The right foot of a 1.8 kg walking robot needs a base that holds its ankle drive. 10,000 a year.

Datum: the floor point under the ankle's fore-aft axis, at the drive's middle. Millimetres.
- Drive: 10 inward to 30 outward, 20.5 forward and back, underside 4 up. A block on the underside, 7 wide below the axis and 4 to 15 back, comes down to 3.2 up. One 2 mm screw enters each end face, 22.5 outward and 21.7 up.
- The ankle's yoke, 20 wide, swings 25 degrees each way about the axis, which is 14 up. It passes the drive's front and rear faces, out to 26 forward and back, and reaches down to 4 up.
- Foot cover: its rim rests 12 up, reaching 27 inward, 43 outward, 68 forward and 44 back. Four 2 mm screws join it from below, 10 inward and 26 outward, at 44 forward and 32 back.
- A 1 mm tread goes underneath. A rubber bumper, 55 wide at its foot and 45 at its top, 7 up, fits the toe from 60 forward.
- The drive's lead, three 1.15 cores one above another, must be held 35 outward and 22 back, 12 to 16 up.
- The left foot starts beyond 28 inward.
- Loads: 18 N standing on this foot; 1.27 N m from the drive about its axis.

Seats, ribs, screw tubes and a lead clip in one piece point to injection moulding, and ABS is tough enough for 18 N. The floor is 2 mm thick, with its underside 1 mm up, above the tread.

The drive's torque would turn it about its two screws. Blocks low at both ends of the case stop that: 1.27 N m over about 15 mm of height is 85 N. The drive stands on two cross ribs; three higher ones stiffen toe and heel. Two cheeks, 3 mm thick, rise at its front and rear faces and take one screw each. These two holes need side pins in the mould.

Tubes 7 mm across carry the cover's screws. The heads sit deep inside them, so the tread can lie flat over the openings.

A fork outside the drive has a 1.15 mm slot that grips the lead's cores in a stack. The toe is recessed for the bumper. Below the rim the sides lean in by 24 degrees.

The model, in CadQuery:

```python
"""Right sole, drawn as the left one and mirrored.

The origin is on the floor under the foot's middle, 8 outward of the brief's datum. In the result outward is -x, forward is -y and up is +z.
"""

from math import radians, tan
import cadquery as cq

ANKLE_ROLL_Z = 14
NOSE = -10
TAIL = 30
CASE_W = 20
FACE = 20.5
MOUNT_Y = 7.7
CASE_MOUNT = (22.5, MOUNT_Y)
CLEAR_M2 = 2.2
CORE_D = 1.15
WALL = 1.8
RIB_DRAFT = 0.6
WELL_D = 4.4
WELL_TUBE = 7
WELL_FLOOR = 1.5
FOOT_OFFSET = 8  # the foot's middle lies outside the leg's
FOOT_PLAN = [(29, -68), (35, -61), (35, 35), (27, 44)]  # right half
FOOT_SEAM, FOOT_BLEND, SOLE_LEAN, PAD_T = 12, 3, 24, 1
FOOT_SCREWS = [(18, -44), (18, 32)]
CHEEK_T = 3
FOOT_GUIDE, FOOT_GUIDE_W = (27.3, 22.3), 6  # a fork that grips the foot's lead outside the servo's tail; a rib of the cover shuts it
FOOT_GUIDE_Z = (ANKLE_ROLL_Z - 2, ANKLE_ROLL_Z + 2.2)
TOE_BUMPER, TOE_R, TOE_Y = [(28, 0), (22.5, 7)], 2, -60


def both(half):
    """A right half and its mirror image, as one outline or one pattern."""
    return list(half) + [(-x, y) for x, y in reversed(half)]


def block(x, y, w, h, bottom, top):
    """An upright block that narrows upward by the draft."""
    return cq.Workplane(origin=(x, y, bottom)).rect(w, h).extrude(top - bottom, taper=RIB_DRAFT)


def posts(d, bottom, top):
    """Drafted posts on the foot's screws, d across at their tips."""
    root_d = d + 2 * (top - bottom) * tan(radians(RIB_DRAFT))
    return (
        cq.Workplane(origin=(0, 0, bottom))
        .pushPoints(both(FOOT_SCREWS))
        .circle(root_d / 2)
        .extrude(top - bottom, taper=RIB_DRAFT)
    )


def sole_core():
    """The body behind all the planes, set in by the blend."""
    low, high = PAD_T + FOOT_BLEND, 30 - FOOT_BLEND
    core = cq.Workplane(origin=(0, 0, low)).box(200, 200, high - low, centered=(True, True, False))
    plan = both(FOOT_PLAN)
    for z, lean in ((FOOT_SEAM, 2), (FOOT_SEAM - 2, SOLE_LEAN)):
        for a, b in zip(plan, plan[1:] + plan[:1]):
            out = cq.Vector(b[1] - a[1], a[0] - b[0], 0).normalized()
            flank = cq.Plane(origin=(a[0], a[1], z), normal=out - cq.Vector(0, 0, tan(radians(lean))))
            core = core.cut(cq.Workplane(flank).workplane(offset=-FOOT_BLEND).rect(800, 800).extrude(400))
    return core.solids()


def sole_body(core, inset=0):
    """The sole's body with every edge blended, set in by inset."""
    below_seam = cq.Workplane().box(200, 200, FOOT_SEAM, centered=(True, True, False))
    return core.union(core.shell(FOOT_BLEND - inset)).intersect(below_seam)


def toe_bumper(grow=0):
    """The room of the toe bumper, grown on its back and sides."""
    plane = cq.Plane(origin=(0, TOE_Y, 0), xDir=(1, 0, 0), normal=(0, -1, -tan(radians(2))))
    profile = cq.Workplane(plane).workplane(offset=-grow).polyline(both(TOE_BUMPER)).close()
    if grow:
        profile = profile.offset2D(grow, "intersection")
    return (
        profile.extrude(20 + grow)
        .edges(cq.selectors.ParallelDirSelector(plane.zDir))
        .edges(">Z")
        .fillet(TOE_R + grow)
    )


def make_left_sole():
    screw_x = CASE_MOUNT[0] - FOOT_OFFSET
    screw_z, under = ANKLE_ROLL_Z + CASE_MOUNT[1], ANKLE_ROLL_Z - CASE_W / 2
    floor = PAD_T + 2
    core = sole_core()

    room = sole_body(core, 2).cut(toe_bumper(WALL)).cut(posts(WELL_TUBE, PAD_T, FOOT_SEAM))
    for y, top in ((-44, 8), (-29, 8), (-16, under - 0.05), (16, under - 0.05), (32, 8)):  # ribs
        room = room.cut(block(0, y, 80, 1.4, PAD_T, top))

    # sunk seats for screw heads
    skin = sole_body(core).cut(toe_bumper()).cut(posts(WELL_D, PAD_T, FOOT_SEAM - WELL_FLOOR))
    sole = skin.cut(room)

    for way in (1, -1):  # cheeks that hold the ankle roll servo
        sole = sole.union(
            block(screw_x + 2.5, way * (FACE + CHEEK_T / 2 + 0.08), 11, CHEEK_T + 0.2, floor, screw_z + 3)
        )
    for x, way in ((NOSE, -1), (TAIL, 1)):  # blocks at its nose and tail take its torque
        for y in (-11, 11):
            sole = sole.union(block(x - FOOT_OFFSET + way * 2.5, y, 5, 1.6, floor - 0.5, FOOT_SEAM - 2.5))

    sole = sole.union(block(*FOOT_GUIDE, FOOT_GUIDE_W, 2, floor - 0.5, FOOT_GUIDE_Z[1]))
    guide_top = cq.Plane(origin=(*FOOT_GUIDE, FOOT_GUIDE_Z[1]), xDir=(1, 0, 0), normal=(0, 0, -1))
    sole = sole.cut(
        cq.Workplane(guide_top).rect(CORE_D, 4).extrude(FOOT_GUIDE_Z[1] - FOOT_GUIDE_Z[0], taper=RIB_DRAFT)
    )

    sole = sole.cut(
        cq.Workplane("XZ").pushPoints([(screw_x, screw_z)]).circle(CLEAR_M2 / 2).extrude(25, both=True)
    )
    return sole.cut(cq.Workplane().pushPoints(both(FOOT_SCREWS)).circle(CLEAR_M2 / 2).extrude(FOOT_SEAM))


result = make_left_sole().mirror("YZ")
```
